- Holds a quadcopter's supply capacitor, and takes the pull when someone unplugs the battery by its wires.
- Datum: the deck's upper face on the centreline, at the capacitor's lead end; x forward.
- Capacitor: 12.5 across, 20 long, lying along x from 0 back to -20. Its rear end is a vent and must stay open.
- Deck holes for M2 screws: x -10, y ±10.3. Screw heads are 3.8 across.
- Standoffs 6 across rise from the deck at x -8, y ±16.5.
- A circuit board begins at x 1, 4.1 above the deck. Another begins at x -23.5.
- The roof plate is 25 above the deck.
- Two 4.3 mm battery leads pass over the capacitor, side by side, toward the tail. A 2.5 x 1 cable tie is available.
- Load: 30 N rearward on the leads.
- 500 a year.

A rearward pull above the deck tries to tip the part over its rear edge, so the foot and the height of the leads settle the design. The leads lie in two shallow troughs on the roof, their centres 19.9 above the deck. The screws are 10 ahead of the foot's rear edge, and each sees 30 x 19.9 / 10 / 2 = 30 N.

The foot is 21 long, with a 3 thick ear round each screw. The sleeve over it is only 12 long and 15.4 wide, so the screw heads stay clear of its sides.

The capacitor slides in from behind through a 13.3 bore, up to a low lip at its lead end. A bead of silicone, clear of the vent, keeps it from sliding back. The vent stays open, 3.5 from the board behind.

The bore is sized for the largest cans: makers let a 12.5 can measure up to 13.0. A 12.8 bore would be 0.2 too tight for such a can; 13.3 leaves it 0.3 of play.

A tunnel 2.8 wide crosses the roof for the cable tie, which draws the leads into their troughs without squeezing the can. The tunnel runs across the bore and the troughs, so the part is powder printed in PA12.

CAD program (CadQuery, mm):

```python
"""Capacitor saddle. A sleeve round the capacitor, on a foot that is screwed to the deck; its roof takes the pull of the battery leads. x = 0 is the sleeve's middle, 14 behind the brief's datum; the deck's upper face is at z = 12.15."""

import cadquery as cq

BOTTOM_T = 2.5
ARM_T = 6
DECK_T = 2
BUTTON_H = 1.65
Z_BOTTOM = BUTTON_H
Z_ARM = Z_BOTTOM + BOTTOM_T
Z_DECK = Z_ARM + ARM_T
Z_BAY = Z_DECK + DECK_T
M2_HOLE = 2.2
CAP_D = 12.5
CAP_L = 20
CAP_X = -26
SADDLE_L, SADDLE_HALF, SADDLE_BORE, SADDLE_WALL, SADDLE_FOOT, SADDLE_LIP = 12, 7.7, CAP_D + 0.8, 0.8, 3, 1  # a 12.5 can may measure up to 13.0
SADDLE_X, Z_CAP = CAP_X - CAP_L + SADDLE_L / 2, Z_BAY + SADDLE_WALL + SADDLE_BORE / 2
EAR_X, EAR_Y, EAR_W = CAP_X - CAP_L / 2, 10.3, 5.4  # two M2 screws hold the saddle; 30 N on the battery leads pulls each with 30 N
STRAP_W = 2.5
STRAP_T = 1
STRAP_PLAY = 0.3
BED_T, TROUGH_Y, TROUGH_DEEP = 1.5, 3, 0.7  # the bed over the cable tie's tunnel, with a trough for each battery lead
BATTERY_WIRE = 4.3
Z_TUNNEL = Z_CAP + SADDLE_BORE / 2 + SADDLE_WALL
Z_BED, BED_HALF = Z_TUNNEL + STRAP_T + STRAP_PLAY, TROUGH_Y + BATTERY_WIRE / 2
Z_TIED = Z_BED + BED_T + BATTERY_WIRE / 2  # the battery leads, side by side on the saddle

bung, ear, back = CAP_X - SADDLE_X, EAR_X - SADDLE_X, -SADDLE_L / 2
flank = [(SADDLE_HALF, Z_BAY), (SADDLE_HALF, Z_CAP + SADDLE_BORE / 4), (BED_HALF, Z_TUNNEL), (BED_HALF, Z_BED + BED_T + TROUGH_DEEP)]

# sleeve and bed
sleeve = (
    cq.Workplane("YZ")
    .polyline(flank + [(-y, z) for y, z in reversed(flank)])
    .close()
    .extrude(SADDLE_L / 2, both=True)
    .edges("|X")
    .edges("<Y or >Y")
    .edges(">Z")
    .fillet(3)
)
troughs = (
    cq.Workplane("YZ")
    .pushPoints([(TROUGH_Y, Z_TIED), (-TROUGH_Y, Z_TIED)])
    .circle(BATTERY_WIRE / 2)
    .extrude(SADDLE_L / 2, both=True)
)

# foot and ears
ears = (
    cq.Workplane("XY", origin=(ear, 0, Z_BAY))
    .slot2D(2 * EAR_Y + EAR_W, EAR_W, 90)
    .extrude(SADDLE_FOOT)
)
screws = (
    cq.Workplane("XY", origin=(ear, 0, Z_BAY))
    .pushPoints([(0, EAR_Y), (0, -EAR_Y)])
    .circle(M2_HOLE / 2)
    .extrude(SADDLE_FOOT)
)
foot = (
    cq.Workplane("XY")
    .box(bung + SADDLE_LIP - back, 2 * SADDLE_HALF, SADDLE_FOOT, centered=(False, True, False))
    .edges("|Z and >X")
    .fillet(1)
    .translate((back, 0, Z_BAY))
    .union(ears)
    .cut(screws)
)

# the can goes in from behind, up to a lip at its bung
can = cq.Workplane("YZ", origin=(back, 0, Z_CAP)).circle(SADDLE_BORE / 2).extrude(CAP_L)

# tunnel for the tie, under the saddle's bed
tie_w = STRAP_W + STRAP_PLAY
bed = (
    cq.Workplane("XY")
    .box(tie_w, 2 * BED_HALF, Z_TIED + BATTERY_WIRE / 2 - Z_BED, centered=(True, True, False))
    .edges("|X and <Z")
    .fillet(0.8)
    .translate((0, 0, Z_BED))
)
tunnel = (
    cq.Workplane("XY", origin=(0, 0, Z_TUNNEL))
    .box(tie_w, 2 * SADDLE_HALF, Z_TIED - Z_TUNNEL, centered=(True, True, False))
    .cut(bed)
)

result = sleeve.cut(troughs).union(foot).cut(can).cut(tunnel)
```
